Lower half of a toy's drive unit. Datum: x = 0 at the nose, z = 0 on the output shaft, where the halves meet.

- Upper half: rim 35.5 mm long, 20.8 mm wide. Its four pins, 2.4 mm long, fit 1.5 mm holes at (3.3, ±3.2) and (25.8, ±8.0).
- Output shaft, 1.0 mm: runs at the nose and at x 31.2 to 32.7, with up to 0.6 N and 3,800 rpm. A 3.2 mm hub boss leaves at the rear.
- Motor, 6.0 × 12 mm: axis at z −5.8, front face at x 22.3, shaft to the rear, with a pinion 4.2 mm across at x 23.9 to 26.3. It must go in from above by hand and stay.
- Wheel, 9.1 mm across, from x 24.3.
- Two coil springs, 4.6 × 9.0 mm, at y ±6.0, x 6.7 to 15.75, each with a cross foot at x 17.25. Wires are pushed down through them at x 8.15 and tug forward.

200,000 a year, used dry.

Everything drops in from above, so all seats are open at the parting face and the shell is one ABS moulding with 1.1 mm walls.

The shaft runs directly in 1.2 mm round-bottomed notches, one in the nose wall and one on a post. The post's notch carries 0.6 N / (1.0 × 1.5 mm) = 0.4 MPa at 0.2 m/s. Bare ABS wears at that, so both notches need a dab of PAO grease, of a grade safe on ABS, at assembly. Silicone grease won't do: it would foul the motor's brushes and the springs' contacts. No bush is needed then, and the 0.2 mm of play covers moulding spread.

The motor lies in a 6.04 mm trough. Slits free an arm 4 mm wide on each side, with a barb that reaches about 0.3 mm over the can and stays sprung on it. Two slots through the shell's bottom let blades of the mould form the barbs' undersides, which saves a slide.

Each spring has a pocket 10.5 mm long. The coil grows by 0.5 mm when a bare wire is pushed in, which leaves 1 mm spare. A rib behind the pocket holds the spring's foot against a tug, and a side slot from x 7.7 to 9.9 lays the coils bare.

CAD program (build123d, mm):

```python
"""Cradle half: the lower half of the drive unit. The upper half is called the winged half below."""

import math
from functools import cache
from build123d import *

SIDES = (1, -1)
WALL, RIB = 1.1, 1.05
DRAFT, RIB_DRAFT = 1.0, 0.6
SHUT = 3.5  # draft where the mould's halves meet through a window
ROOM = 0.15  # each side of what lies in a pocket
PIN, PIN_LENGTH, PIN_BOSS = 1.5, 2.4, 3.4  # pins that close the shells
GEARBOX_LENGTH = 35.5
SHELL_ROWS = [  # x, half width, depth of the cradle half, height of the winged half, fullness
    (-0.6, 3.4, 3.2, 3.5, 3.6),
    (3.0, 5.6, 6.0, 4.8, 3.2),
    (6.5, 8.1, 8.5, 5.7, 2.7),
    (10.0, 9.6, 9.8, 6.3, 2.5),
    (14.0, 10.1, 10.2, 6.6, 2.5),
    (18.0, 10.3, 10.3, 6.7, 2.5),
    (22.0, 10.4, 10.2, 6.7, 2.5),
    (26.0, 10.1, 9.5, 6.6, 2.5),
    (29.5, 9.1, 8.2, 6.2, 2.5),
    (33.0, 7.5, 6.6, 5.3, 2.5),
    (36.1, 4.9, 4.3, 4.0, 2.5),
]
SHELL_END_R, SHELL_REACH = 0.8, 11  # the egg lies within this reach of the shaft
SHOULDER_X, SHOULDER_Y, SHOULDER_Z = 3.7, 9.6, 3.8
WIRE_SLOT, WIRE_SLOT_Y = (7.7, 9.9), 4.8
SHELL_PINS = [(x, side * y) for x, y in ((3.3, 3.2), (25.8, 8.0)) for side in SIDES]
BEARING_D, BEARING_POST, TAIL_OPENING = 1.2, (31.2, 32.7), 4.2
CRADLE_TOP, CRADLE_SLOT, CRADLE_STRIP = -2.8, (12.3, 20.0), 0.9
CRADLE_D, BARB, BARB_PRESS = 6.04, 0.35, 0.2  # seat for the motor's 6 mm can; the barbs stay sprung on it
CLIP, CLIP_SLIT, CLIP_ROOT = (14.2, 18.2), 1.0, -8.4
NOSE_WINDOWS = [(1.8, 4.4, 1.3, -3.4), (5.6, 8.4, 1.8, -6.0)]  # from, to, half width, and the level that each reaches
COCKPIT_X, COCKPIT_R, COCKPIT_Z = 26.9, 2.8, -6.0
MOTOR_D = 6.0
MOTOR_LENGTH = 12.0
MOTOR_NOSE = 2.2
MOTOR_X = 22.3  # its front face
MODULE = 0.4
PINION_TEETH = 8
GEAR_TEETH = 21
MOTOR_Z = -MODULE * (PINION_TEETH + GEAR_TEETH) / 2
SPRING_D = 4.6
SPRING_POCKET = (5.4, 15.9)  # the coil is 9.0 long and grows by a bare wire, which leaves 1.0 to spare
MOTOR_SPRING_Y = 6.0
SADDLE_X = 11.0
SADDLE_Z = 1.2


def slope(angle):
    return math.tan(math.radians(angle))


def across(half):
    return -half, half


def beside(side, y0, y1):
    return side * y0, side * y1


def level(x, y, z0, z1):
    """The sketch plane at z0 that looks toward z1."""
    return Plane((x, y, z0), x_dir=(1, 0, 0), z_dir=(0, 0, z1 - z0))


def block(xs, ys, z0, z1, r=0, draft=DRAFT):
    """A block that has its size at z0 and narrows toward z1."""
    length, width = abs(xs[1] - xs[0]), abs(ys[1] - ys[0])
    with BuildPart() as part:
        with BuildSketch(level(sum(xs) / 2, sum(ys) / 2, z0, z1)):
            RectangleRounded(length, width, r) if r else Rectangle(length, width)
        extrude(amount=abs(z1 - z0), taper=draft)
    return part.part


def rib(xs, ys, tip, root, r=0, draft=RIB_DRAFT):
    """A block that has its size at its tip and widens toward its root."""
    more = abs(tip - root) * slope(draft)
    return block((min(xs) - more, max(xs) + more), (min(ys) - more, max(ys) + more), root, tip, r and r + more, draft)


def post(x, y, d, z0, z1, draft=0.0, lead=0.0):
    """A round boss, pin or hole of diameter d at z1, which widens toward z0; lead chamfers its end."""
    height = abs(z1 - z0)
    with BuildPart() as part:
        with BuildSketch(level(x, y, z0, z1)):
            Circle(d / 2 + height * slope(draft))
        extrude(amount=height, taper=draft)
        if lead:
            chamfer(part.edges().group_by(Axis.Z)[-1 if z1 > z0 else 0], lead)
    return part.part


def rod(d, xs, y=0.0, z=0.0):
    """A cylinder along x."""
    with BuildPart() as part:
        with BuildSketch(Plane.YZ.offset(xs[0])):
            with Locations((y, z)):
                Circle(d / 2)
        extrude(amount=xs[1] - xs[0])
    return part.part


def trough(d, xs, y, z, toward, end_draft=DRAFT):
    """A round-bottomed slot along x, with its axis at y, z, that is open as far as the level toward."""
    way, flare = math.copysign(1, toward - z), abs(toward - z) * slope(DRAFT)
    with BuildPart() as part:
        with BuildSketch(Plane.YZ.offset(xs[0] - 2)):
            with BuildLine():
                Polyline((y - d / 2, z), (y - d / 2 - flare, toward), (y + d / 2 + flare, toward), (y + d / 2, z))
                ThreePointArc((y + d / 2, z), (y, z - way * d / 2), (y - d / 2, z))
            make_face()
        extrude(amount=xs[1] - xs[0] + 4)
        add(rib(xs, (y - d, y + d), z - way * (d / 2 + 0.1), toward + way, draft=end_draft), mode=Mode.INTERSECT)
    return part.part


def shell_section(x, half, high, fullness, side):
    """Half an oval across x, whose sides lean in from the parting."""
    start, lean = -0.4, 0.25
    turns = [math.pi / 2 * (k / 60) ** 2 for k in range(61)]
    fine = [Vector(x, (half - lean * math.sin(t) ** (2 / fullness)) * abs(math.cos(t)) ** (2 / fullness), side * (start + (high - start) * math.sin(t) ** (2 / fullness))) for t in turns]
    quarter = Wire.make_polygon(fine, close=False)
    right = [quarter @ (k / 6) for k in range(7)]
    points = right + [Vector(p.X, -p.Y, p.Z) for p in right[-2::-1]]
    ways = [Vector(0, -lean, way * side * high).normalized() * quarter.length / 6 for way in SIDES]
    return Wire([Edge.make_spline(points, ways, parameters=list(range(13)), scale=False), Edge.make_line(points[-1], points[0])])


@cache
def shell_form(side, wall=0.0):
    """The egg of the winged half (side 1) or the cradle half (side -1); with a wall, the room inside it."""
    sections = []
    for k, row in enumerate(SHELL_ROWS):
        before, after = SHELL_ROWS[max(k - 1, 0)], SHELL_ROWS[min(k + 1, len(SHELL_ROWS) - 1)]
        half, high = (row[i] - wall * math.hypot(1, (after[i] - before[i]) / (after[0] - before[0])) for i in (1, 3 if side > 0 else 2))
        sections.append(shell_section(row[0], half, high, row[4], side))
    with BuildPart() as form:
        add(Solid.make_loft(sections))
        add(block((wall, GEARBOX_LENGTH - wall), across(15), -side * 0.2 * bool(wall), side * SHELL_REACH, draft=2), mode=Mode.INTERSECT)
        if not wall:
            fillet([edge for edge in form.edges() if abs(edge.center().Z) > 1], SHELL_END_R)
    return form.part


def shell_outside(side):
    with BuildPart() as shell:
        add(block((SHOULDER_X, WIRE_SLOT[1] - 0.8), across(SHOULDER_Y), 0, side * SHOULDER_Z, r=1.2, draft=2))
        fillet(shell.edges().group_by(Axis.Z)[-1 if side > 0 else 0], 0.8)
        add(shell_form(side))
    return shell.part


def shell_room(side):
    """What both halves have inside: pockets and seats for the springs, bosses and the shaft's rear bearing."""
    deep = side * SHELL_REACH
    with BuildPart() as room:
        add(shell_form(side, WALL))
        add(block((SHOULDER_X + WALL, WIRE_SLOT[1] - 0.5), across(SHOULDER_Y - RIB - 0.1), -side * 0.2, side * (SHOULDER_Z - WALL), r=0.5))
        for s in SIDES:
            add(rib((SHOULDER_X + 0.8, SPRING_POCKET[0]), beside(s, MOTOR_SPRING_Y - RIB / 2, MOTOR_SPRING_Y + RIB / 2), 0, deep), mode=Mode.SUBTRACT)
            add(rib((SPRING_POCKET[1], SPRING_POCKET[1] + RIB), beside(s, WIRE_SLOT_Y, SHELL_REACH), 0, deep), mode=Mode.SUBTRACT)  # the spring's foot hooks behind it
            add(rib((SADDLE_X, SADDLE_X + RIB), beside(s, MOTOR_D / 2 + 0.2, SHELL_REACH), side * SADDLE_Z, deep) - rod(SPRING_D + 2 * ROOM, (SADDLE_X - 1, SADDLE_X + 2), s * MOTOR_SPRING_Y), mode=Mode.SUBTRACT)
        add([post(x, y, PIN_BOSS, deep, 0, draft=RIB_DRAFT) for x, y in SHELL_PINS], mode=Mode.SUBTRACT)
        add(rib(BEARING_POST, across(BEARING_D / 2 + WALL), 0, deep), mode=Mode.SUBTRACT)
    return room.part


@cache
def shaft_notches(side):
    """The plain bearings of the output shaft, and the opening for the tail hub."""
    ways = [(BEARING_D, (-0.3, WALL + 0.5)), (BEARING_D, (BEARING_POST[0] - 0.4, BEARING_POST[1] + 0.3)), (TAIL_OPENING, (GEARBOX_LENGTH - WALL - 0.4, GEARBOX_LENGTH + 0.3))]
    return [trough(d, xs, 0, 0, -side * 0.2, SHUT) for d, xs in ways]


def wire_slots(side):
    return [rib(WIRE_SLOT, beside(s, WIRE_SLOT_Y, SHELL_REACH), 0, side * SHELL_REACH, draft=SHUT) for s in SIDES]


@cache
def cradle_hollow():
    seat, motor = CRADLE_D, (MOTOR_X - MOTOR_LENGTH - ROOM, MOTOR_X + ROOM)
    with BuildPart() as bay:
        add(rib((motor[0] - RIB, motor[1] + RIB), across(seat / 2 + RIB + 0.05), CRADLE_TOP, -SHELL_REACH))
        add(trough(seat, motor, 0, MOTOR_Z, 0), mode=Mode.SUBTRACT)
        add(trough(MOTOR_NOSE + 0.4, (MOTOR_X - 1, MOTOR_X + 2), 0, MOTOR_Z, 0), mode=Mode.SUBTRACT)
        add(trough(MOTOR_D - 2, (motor[0] - 2, motor[0] + 1), 0, MOTOR_Z, 0), mode=Mode.SUBTRACT)  # way for the leads
        for x in (CLIP[0] - CLIP_SLIT, CLIP[1]):  # slits free the clip's two arms
            add(rib((x, x + CLIP_SLIT), across(MOTOR_D), CLIP_ROOT, 0), mode=Mode.SUBTRACT)
        with BuildSketch(Plane.YZ.offset(CLIP[0] + 0.2)):
            for s in SIDES:
                corners = [(s * (seat / 2 + 0.3), MOTOR_Z), (s * (seat / 2 + 0.3), CRADLE_TOP), (s * (seat / 2 + 0.1), CRADLE_TOP), (s * (seat / 2 - BARB), barb_level() + 0.2), (s * (seat / 2 - BARB), MOTOR_Z)]
                Polygon(*corners[::s], align=None)
        extrude(amount=CLIP[1] - CLIP[0] - 0.4, dir=(1, 0, 0))  # barbs that clip the motor
    with BuildPart() as hollow:
        add(shell_room(-1))
        add(bay.part, mode=Mode.SUBTRACT)
        add(shaft_notches(-1))
        add([post(x, y, PIN, 0.1, -PIN_LENGTH - 0.4) for x, y in SHELL_PINS])
    return hollow.part


def barb_level():
    return MOTOR_Z + math.sqrt((CRADLE_D / 2) ** 2 - (CRADLE_D / 2 - BARB) ** 2) - BARB_PRESS


@cache
def cradle_windows():
    r, top = CRADLE_D / 2, barb_level()
    with BuildPart() as slots:  # they free the barbs' undersides
        with BuildSketch(Plane.YZ.offset(CRADLE_SLOT[0] - 1)):
            for s in SIDES:
                with BuildLine():
                    Polyline((s * (r - BARB), top), (s * (CRADLE_STRIP + 0.4), top), (s * CRADLE_STRIP, -SHELL_REACH), (s * (r + 0.1), -SHELL_REACH), (s * r, MOTOR_Z))
                    RadiusArc((s * r, MOTOR_Z), (s * (r - BARB), top), -s * r)
                make_face()
        extrude(amount=CRADLE_SLOT[1] - CRADLE_SLOT[0] + 2, dir=(1, 0, 0))
        add(block(CRADLE_SLOT, across(6), -SHELL_REACH, 0, draft=SHUT), mode=Mode.INTERSECT)
    with BuildPart() as cockpit:
        add(post(COCKPIT_X, 0, 2 * COCKPIT_R, -SHELL_REACH, COCKPIT_Z, draft=SHUT))
        add(rib((COCKPIT_X, COCKPIT_X + 5), across(5), COCKPIT_Z + 0.5, -SHELL_REACH - 0.5, draft=SHUT), mode=Mode.INTERSECT)
    fin_holes = [block((x0, x1), across(y), top - 4, top, draft=SHUT) for x0, x1, y, top in NOSE_WINDOWS]
    return [*slots.solids(), cockpit.part, *fin_holes, *wire_slots(-1)]


@cache
def cradle_outside():
    return shell_outside(-1)


with BuildPart() as half:
    add(cradle_outside())
    add(cradle_hollow(), mode=Mode.SUBTRACT)
    add(cradle_windows(), mode=Mode.SUBTRACT)

result = half.part
```
